Users fill a bench chiller through its roof, and this piece lines the mouth and receives the cap. Take the roof's outer face as zero. The roof has a 44 mm hole; below it stands the tank's filler tube, 42 mm bore, its top at -2.7 mm. The cap rests on top of this piece. Its plug is 34.3 mm in diameter, reaches 12 mm below that seat, and carries an O-ring of 2 mm cord on a 31.3 mm root. Pulling the cap takes up to 40 N, and this piece must stay put. Water or glycol poured in must run into the tank and not into the case. It has to go in from above after the roof is on. 2,000 a year.

It must seal to a tube that it can only reach from above, and hold against the cap's pull. Two O-rings of 2.5 mm cord do both by friction, against the cap's single ring. Their groove roots are 38.1 mm across, so the 42 mm tube leaves 1.95 mm for the cord, a squeeze of 22%.

PP resists glycol and moulds well at this size. The body reaches 18 mm down, with its grooves at 7 and 13 mm, both inside the tube. A 52 mm flange, 3 mm thick, covers the roof's hole and carries the cap.

The bore is about 34.7 mm and squeezes the cap's ring by some 15%. It widens slightly upward to release the core, and its mouth flares to lead the plug in. Slides form the grooves, whose flanks open by 5 degrees. About 1.7 mm of wall remains behind them.

CAD program (FreeCAD, mm):

```python
"""Filler collar."""

import math
import FreeCAD as App
import Part
from FreeCAD import Vector

COLLAR_D = 52
COLLAR_H = 3
FILLER_D = 45
FILLER_WALL = 1.5
COLLAR_BORE = 34.7
COLLAR_L = 18
COLLAR_RING = (37.5, 2.5)
COLLAR_GROOVES = (-7, -13)
ROOT = 0.6


def revolved(*outline):
    """A closed outline of (radius, z), revolved about the Z axis."""
    points = [Vector(x, 0, z) for x, z in outline]
    face = Part.Face(Part.makePolygon(points + points[:1]))
    return face.revolve(Vector(0, 0, 0), Vector(0, 0, 1), 360)


def turned(*profile):
    """A round body from its outline of (radius, z), end to end."""
    return revolved((0, profile[0][1]), *profile, (0, profile[-1][1]))


def roots(part, radius):
    """The round edges of a body that have this radius."""
    return [edge for edge in part.Edges
            if isinstance(edge.Curve, Part.Circle) and abs(edge.Curve.Radius - radius) < 0.01]


def groove(root, cord, z):
    """An outside groove for an O-ring, its flanks open by 5 degrees."""
    half, flare = 0.65 * cord, 3 * math.tan(math.radians(5))
    room = revolved((root, z - half), (root + 3, z - half - flare), (root + 3, z + half + flare), (root, z + half))
    return room.makeFillet(cord / 4, roots(room, root))


r, (bore, cord) = FILLER_D / 2 - FILLER_WALL - 0.15, COLLAR_RING
collar = turned((r - 0.7, -COLLAR_L), (r - 0.2, 1.5 - COLLAR_L), (r, 0), (COLLAR_D / 2, 0), (COLLAR_D / 2, COLLAR_H))
collar = collar.makeFillet(ROOT, roots(collar, r))
for z in COLLAR_GROOVES:
    collar = collar.cut(groove(bore / 2 + 0.3, cord, z))
r = COLLAR_BORE / 2
collar = collar.cut(turned((r - 0.13, -COLLAR_L), (r + 0.06, COLLAR_H - 1.5), (r + 0.6, COLLAR_H)))

result = collar
Part.show(result)
```
